This part turns the lift of an air piston into the outward stroke of three jaws, 120° apart. Zero is the underside of its head.

Each jaw has a T-slot sloping 40° from the centre line, inward going up. The slot's floor line crosses height zero at radius 13.1. The slot is 8 wide and 2.7 deep, behind lips 2.2 thick with a 4.3 gap. The head works in a chamber 21.5 in diameter, with 9 mm free above zero, and is dropped in from the top so that it finds all three slots.

Below, a rod runs in a 9 mm reamed bore with an O-ring, and ends in the piston's pilot, whose floor lies at -13.7. An M4 x 10 screw reaches 7 mm into it.

The piston pushes up with at most 790 N and pulls down with 490. It runs in grease; 1,000 a year.

Head and rod are one piece, so the three hooks stay true to the rod. Hook faces and rod both rub, which calls for a hard skin: 16MnCr5, turned, milled, case-hardened, then ground on the rod and hook faces.

The head is a three-armed star, 21 mm across, to pass the chamber, and 6.3 mm high. Its round rim cuts each hook to a tip that finds its slot on the way down.

Each hook is 7.5 wide and 2.6 thick, which leaves 0.1 mm of play across its thickness. Behind it, two grooves 2.6 mm wide clear the jaw's 2.2 mm lips and leave a 3.3 mm web.

The rod is 8.94 mm, with a 0.3 by 0.8 mm lead so that it doesn't cut the O-ring. A relief under the head lets the grinding wheel run out. Round the M4 thread at least 42 mm² of steel remains: 790 / 42 = 19 MPa.

CAD program (CadQuery, mm):

```python
"""Wedge. Origin under the head, on the rod's axis."""

import math
import cadquery as cq

JAW_ANGLES = (-90, 30, 150)
COARSE = {2: 0.4, 3: 0.5, 4: 0.7, 5: 0.8}  # ISO 261 pitches
DRILL_POINT = 140
LEAD = 0.3  # lead-in of fits
SLOPE = 40  # from the centre line
HEAD_D, HEAD_H, HEAD_Z, ARM_FILLET = 21, 6.3, 37.2, 3.5  # the head's rim cuts each hook to a tip, which finds its slot
HOOK_FOOT, HOOK_W, HOOK_T = 13.1, 7.5, 2.6  # the slope's plane meets that of the head's underside at HOOK_FOOT
WEB_T = 3.3
GROOVE_W = 2.6
BORE_TOP = 25
ROD_D = 8.94
RELIEF_W = 1.1
PILOT_DEPTH = 1.5
SCREW_M = 4
ROD_L = HEAD_Z - (BORE_TOP - PILOT_DEPTH)
ROD_NECK_D, ROD_THREAD, ROD_DRILL = 8.4, 8.5, 10.5


def polar(angle, out, side=0, z=0):
    """The point that lies out along a direction, and to its side."""
    c, s = math.cos(math.radians(angle)), math.sin(math.radians(angle))
    return (out * c - side * s, out * s + side * c, z)


def slope_plane(angle, out, z):
    """Square to a hook's slope through a point of its face: x out of that face, z up the slope."""
    c, s = math.cos(math.radians(SLOPE)), math.sin(math.radians(SLOPE))
    return cq.Plane(origin=polar(angle, out, 0, z), xDir=polar(angle, c, 0, s), normal=polar(angle, -s, 0, c))


def tap_drill(m):
    return m - COARSE[m]


def point(d):
    """Length of a drill's point."""
    return d / 2 / math.tan(math.radians(DRILL_POINT / 2))


def turned(outline):
    """A solid revolved about z, from (diameter, z) corners."""
    return cq.Workplane("XZ").polyline([(d / 2, z) for d, z in outline]).close().revolve(360, (0, 0), (0, 1))


ROD_LEAD = (0.3, 0.8)  # across and along, for the rod seal

arms = []
for angle in JAW_ANGLES:
    arms += [
        polar(angle, HEAD_D, -HOOK_W / 2),
        polar(angle, HEAD_D, HOOK_W / 2),
        polar(angle + 60, HOOK_W / math.sqrt(3)),  # the corner between two arms
    ]
wedge = (
    cq.Workplane("XY")
    .polyline(arms)
    .close()
    .extrude(HEAD_H)
    .edges(cq.selectors.BoxSelector((-HOOK_W, -HOOK_W, HEAD_H / 4), (HOOK_W, HOOK_W, HEAD_H * 3 / 4)))
    .fillet(ARM_FILLET)
    .intersect(cq.Workplane("XY").circle(HEAD_D / 2).extrude(HEAD_H))
)

# Slope and two grooves leave a chamfered hook on each arm
hook_section = cq.Sketch().rect(HOOK_T, HOOK_W).vertices().chamfer(LEAD).reset()
for angle in JAW_ANGLES:
    plane = slope_plane(angle, HOOK_FOOT, 0)
    hook = (
        cq.Workplane(plane)
        .placeSketch(hook_section.moved(cq.Location(cq.Vector(-HOOK_T / 2, 0, 0))))
        .extrude(2 * HEAD_H, both=True)
    )
    web = (
        cq.Workplane(plane)
        .center(-(HOOK_T + GROOVE_W) / 2, 0)
        .rect(HOOK_T + GROOVE_W, WEB_T)
        .extrude(2 * HEAD_H, both=True)
    )
    waste = (
        cq.Workplane(plane)
        .center(HEAD_H - HOOK_T - GROOVE_W, 0)
        .rect(2 * HEAD_H, HEAD_D)
        .extrude(2 * HEAD_H, both=True)
        .cut(hook)
        .cut(web)
    )
    wedge = wedge.cut(waste)

rod = [(0, 0), (ROD_NECK_D, 0), (ROD_NECK_D, -RELIEF_W), (ROD_D, -RELIEF_W), (ROD_D, ROD_LEAD[1] - ROD_L), (ROD_D - 2 * ROD_LEAD[0], -ROD_L), (0, -ROD_L)]
drill = tap_drill(SCREW_M)
tapped = [
    (0, -ROD_L),
    (SCREW_M, -ROD_L),
    (SCREW_M, ROD_THREAD - ROD_L),
    (drill, ROD_THREAD - ROD_L),
    (drill, ROD_DRILL - ROD_L),
    (0, ROD_DRILL + point(drill) - ROD_L),
]

result = wedge.union(turned(rod)).cut(turned(tapped))
```
